When an 80 A, 230 V switch opens, the arc at each break has to be drawn off the contacts, divided and cooled by three of these plates, which stand 2.5 mm apart; 120,000 are needed a year. Two insulating cheeks hold each plate by opposite edges, in slots 15.42 mm long, 0.92 wide and 1.8 deep whose floors are 22.4 apart, and nothing else may fasten it. Measured from the slots' contact-side ends, the tips of two moving blades reach 8.4 mm in; they lie about the middle between the slot floors, are 8 mm across together, and sweep square through the plate's plane, while hot gas must pass between the plates to a vent behind them.

The arc should move into the plates by its own magnetic field, so the plate is steel: DC01 sheet, stamped in one stroke and zinc plated against rust. It measures 15.5 × 22.4 × 1 mm. Length and thickness exceed the slots by 0.08, so the cheeks grip it without glue. At 2.5 pitch, 1.5 mm stays open for gas.

A notch lets the blades through. It is 13 wide for the first 7.5 mm, which leaves 2.5 on each side of the blades. It then narrows to its bottom at 11.5 and still clears the blade tips by about 1 mm at the sloping shoulders. The narrowing brings steel close round the arc and leads it inward. Behind the notch a 4 mm web joins the legs. Each leg is 4.7 wide: 1.8 sits in its slot and 2.9 stays bare to the arc. Corners are rounded to 0.5.

The part in OpenSCAD (millimetres):

```openscad
// Arc splitter. X = 0 is the end of its legs, between which the blades' ends pass.

$fn = 96;

SPLITTER = [15.5, 22.4, 1];
SPLITTER_NOTCH = [[0, 6.5], [7.5, 6.5], [10.5, 3.5], [11.5, 0]];
radius = 0.5;

// An outline that is symmetric about X, from its upper half.
function mirrored(points) = concat(
    points,
    [for (i = [len(points) - 1 : -1 : 0]) if (points[i][1] != 0) [points[i][0], -points[i][1]]]
);

// Rounds the outer and the inner corners of an outline.
module fillet(r) {
    offset(r = r) offset(delta = -r)
        offset(r = -r) offset(delta = r)
            children();
}

length = SPLITTER[0];
depth = SPLITTER[1];
thick = SPLITTER[2];

linear_extrude(height = thick, center = true)
    fillet(radius)
        polygon(mirrored(concat([[length, depth / 2], [0, depth / 2]], SPLITTER_NOTCH)));
```
